A slope mower throws stones from blades running at 85 m/s. This part closes the gap between the end of the steel blade housing and the ground, at the front and at the rear.

- It hangs on a flat steel lip 567 wide that leans 73° from horizontal, its foot outward.
- Seven M6 bolts at a pitch of 83 hold it, on a line 142 above the ground. The lip is flat for 13 above that line.
- A steel strip 534 × 28, centred on the bolts, clamps it.
- The housing is 570 wide between its side skirts. The blades cut 550 wide, about 72 above the ground. Behind the flap's two ends the lip runs further down, to 80 above the ground.
- Its lower edge should hang 30 to 50 above level ground.
- It must let tussocks and stumps through without opening the whole width.
- Wet grass, sun, frost, fuel splashes now and then.
- 800 a year; tooling of a few hundred euro at most.

The flap must stop stones yet give way to a stump. It is 4 mm EPDM, which gives way and stands sun and frost, but stops only small stones, as the sum below shows. Fuel swells EPDM, but splashes here are rare.

It is 566 wide and 118 high: 13 above the bolt line, to the end of the lip's flat, and 105 below. At the lip's 73° lean the lower edge hangs 142 − 105 × sin 73° = about 42 above the ground.

The width leaves (570 − 566) / 2 = 2 at each side, so that the end fingers can still bend in between the skirts below the lip, which backs them down to 80 above the ground. A flap only as wide as the blades' cut, 550, would leave 10 at each side, open at blade height, just where stones fly along the skirts.

Nine slits, 85 long, divide it into ten fingers, eight of 55 and one of 63 at each end. An obstacle lifts one or two and the rest keep covering. The slits stop 6 below the clamping strip, so the fingers hang from an uncut band.

A finger of 55 weighs about 22 g and swings freely. A stone at blade height hits it 53 below its root, where it counts as 22 / 3 × (85 / 53)² = about 19 g. A 10 mm stone of 1.4 g is slowed from 85 to about 6 m/s, but a 30 mm stone of 37 g still leaves at 85 × 37 / (37 + 19) = about 56 m/s, which can maim. Stones leave the round path of the blades at a slant as well as straight ahead and behind. So everyone must keep well away on all sides while the blades turn, and the machine needs a warning that says so. A thrown-object trial must set the safe distance, and show that sharp stones don't cut through, before the mower is sold.

A steel-rule die cuts outline, slits, the seven 6.6 holes and the nine holes of 4 at the slits' ends in one stroke, and it is cheap enough for 800 a year. It couldn't cut slits 1.5 wide: waste that narrow and 4 thick jams between two rules. So each slit is a single cut without width, made by one rule; the model draws it 0.1 wide only to show it. It ends in a punched hole of 4, whose top stays 6 below the clamping strip and which keeps the cut from tearing on.

The model, in FreeCAD:

```python
"""Flap."""

import FreeCAD as App
import Part
from FreeCAD import Vector

CLEAR = {3: 3.4, 4: 4.5, 5: 5.5, 6: 6.6, 8: 9}
FLAP_W, FLAP_H, FLAP_T, FLAP_ABOVE, FLAP_CORNER = 566, 118, 4, 13, 3
FINGERS, FINGER_W = 10, 55  # the two end fingers take the rest of the width
SLIT_W, SLIT_L, SLIT_END_D = 0.1, 85, 4  # a single cut by one rule, drawn 0.1 wide to show it; its length includes the punched hole at its end
FLAP_BOLTS = 7
FLAP_PITCH = 83


def rod(d, z0, z1, places=((0, 0, 0),)):
    """Cylinders along z from z0 to z1, at each place."""
    return [Part.makeCylinder(d / 2, abs(z1 - z0), Vector(x, y, z + min(z0, z1))) for x, y, z in places]


def bore(shape, d, z0, z1, places=((0, 0, 0),)):
    return shape.cut(rod(d, z0, z1, places))


def row(count, pitch):
    return [(k - (count - 1) / 2) * pitch for k in range(count)]


SLITS = row(FINGERS - 1, FINGER_W)
SLIT_ENDS = [(x, FLAP_ABOVE - FLAP_H + SLIT_L - SLIT_END_D / 2, 0) for x in SLITS]
FLAP_HOLES = [(x, 0, 0) for x in row(FLAP_BOLTS, FLAP_PITCH)]

flap = Part.makeBox(FLAP_W, FLAP_H, FLAP_T, Vector(-FLAP_W / 2, FLAP_ABOVE - FLAP_H, 0))
corners = [e for e in flap.Edges if e.BoundBox.ZLength > FLAP_T / 2]
flap = flap.makeFillet(FLAP_CORNER, corners)

slit_h = 2 * SLIT_L - SLIT_END_D
flap = flap.cut([
    Part.makeBox(SLIT_W, slit_h, FLAP_T, Vector(x - SLIT_W / 2, FLAP_ABOVE - FLAP_H - slit_h / 2, 0))
    for x in SLITS
])
flap = bore(flap, CLEAR[6], 0, FLAP_T, FLAP_HOLES)
flap = bore(flap, SLIT_END_D, 0, FLAP_T, SLIT_ENDS)

result = flap
Part.show(result)
```
